The upper deck of a small research aircraft carries its batteries and electronics. Datum: hub centre, x forward, y left, mm. We need 50 a year.

- Stands on M3 standoffs at (108, ±19), (66, ±43), (15, ±72), (-58, ±72), (-66, ±43).
- Two packs, 162 x 62, 950 g each, lie fore and aft at y = ±91, on 4 mm foam pads cut out round the heads of the standoffs' screws. Each is held by a 20 mm webbing strap round it at x = 0. Allow 21 g downward, as a touch-down at 1.5 m/s puts 1,100 N on the 5.3 kg aircraft, and 2 g in other directions.
- A computer, 70 x 56, sits at the centre on M3 screws, 58 x 48 apart. A flight controller lies below, and its top sockets must be reached with the computer off.
- Two battery sockets come from below at (94, ±32): body 22 x 11, M3 screws 32 apart along x.
- An M12 push button at (-74, 0).
- A mast foot with 3 mm screws at x = 78 and 108, y = ±9.5. It passes on a 30 N knock from 200 mm up.
- Dry outdoor use; light weight matters.

Everything here bolts to one plane, so the deck is a flat 1.2 mm sheet of 7075-T6, laser-cut, edges broken and anodised. Each pack's centre line lies 19 mm outside the standoffs at y = 72. At 21 g that is 196 N x 19 mm on about 77 mm of solid sheet, roughly 200 MPa. If the standoff at x = 15 takes four fifths of it, the 39 mm of sheet beside it sees some 320 MPa. 7075-T6 yields at about 470 MPa, so thin sheet with large windows carries the packs.

The outline follows the load: trays out to y = ±125 under the packs, and a nose that narrows to 88 mm for the mast foot and the sockets. A 68 x 38 hatch opens over the flight controller, and the 70 x 56 computer covers it. The computer's screws need threads that 1.2 mm can't hold, so four drilled holes take self-clinching nuts, of the hardened kind that 7075-T6 needs. A 4.2 mm hole would be too tight for a shank of up to 4.22 mm. The holes are 4.29 mm, the middle of the 4.25 to 4.33 mm that they must measure when the nuts are pressed in.

Each strap has a slot inboard of its pack and a notch in the deck's outer edge, both 24 mm long for the 20 mm webbing. The sockets' cut-outs are 22.6 x 11.6, which leaves 0.3 mm all round.

The part in FreeCAD (millimetres):

```python
"""Deck."""

import FreeCAD as App
import Part
from FreeCAD import Vector

M3_CLEAR = 3.4
PLATE_T = 1.2
COLUMNS = [(x, s * y) for x, y in ((108, 19), (66, 43), (15, 72), (-58, 72), (-66, 43)) for s in (1, -1)]  # the first pair carries the mast
HATCH = (0, 0, 68, 38)
DECK_WINDOWS = [HATCH, (48, 0, 14, 44), (-53, 0, 16, 64), (0, 40, 76, 16), (50, 87, 54, 60), (-35, 87, 32, 60), (-68, 99, 20, 36), (0, 98, 22, 36)]
WINDOW_R = 6
DECK_X, DECK_HALF, TRAY_X, TRAY_HALF = (-86, 118), 44, 84, 125
PACK = (162, 62, 53)
PACK_Y = 91
STRAP_W = 20
XT90_AT = (94, 32)
XT90_BODY = (22, 11, 17)
XT90_SCREWS = 32
COMPUTER_HOLES = (58, 48)
CLINCH_HOLE = 4.29  # 4.25 to 4.33 when the nuts are pressed in; their shank is up to 4.22
BUTTON_X = -74
BUTTON_D = 12
FOOT_SCREWS = [(x, y) for x in (78, 108) for y in (-9.5, 9.5)]


def grid(x, y):
    return [(sx * x / 2, sy * y / 2) for sx in (1, -1) for sy in (1, -1)]


def round_corners(shape, radius):
    return shape.makeFillet(radius, [e for e in shape.Edges if e.BoundBox.ZLength > PLATE_T / 2])


def slot(x, y, length, width, radius):
    box = Part.makeBox(length, width, PLATE_T + 2, Vector(x - length / 2, y - width / 2, -1))
    return round_corners(box, radius)


def hole(x, y, radius):
    return Part.makeCylinder(radius, PLATE_T + 2, Vector(x, y, -1))


def windows(rows):
    return [slot(x, side, length, width, WINDOW_R) for x, y, length, width in rows for side in {y, -y}]


half = [(DECK_X[1], DECK_HALF), (TRAY_X, DECK_HALF + 10), (TRAY_X, TRAY_HALF), (DECK_X[0], TRAY_HALF)]
outline = [Vector(x, y, 0) for x, y in half + [(x, -y) for x, y in half[::-1]]]
deck = Part.Face(Part.makePolygon(outline + outline[:1])).extrude(Vector(0, 0, PLATE_T))
deck = round_corners(deck, WINDOW_R)

cuts = windows(DECK_WINDOWS)
for s in (1, -1):
    for way in (1, -1):
        cuts.append(slot(0, s * (PACK_Y + way * (PACK[1] / 2 + 2.5)), STRAP_W + 4, 5, 1.5))  # a slot and a notch for each strap
cuts += [hole(x, y, M3_CLEAR / 2) for x, y in COLUMNS + FOOT_SCREWS]
cuts += [hole(x, y, CLINCH_HOLE / 2) for x, y in grid(*COMPUTER_HOLES)]
for y in (XT90_AT[1], -XT90_AT[1]):
    cuts.append(slot(XT90_AT[0], y, XT90_BODY[0] + 0.6, XT90_BODY[1] + 0.6, 1.5))
    cuts += [hole(XT90_AT[0] + s * XT90_SCREWS / 2, y, M3_CLEAR / 2) for s in (1, -1)]
cuts.append(hole(BUTTON_X, 0, BUTTON_D / 2 + 0.1))

result = deck.cut(cuts)
Part.show(result)
```
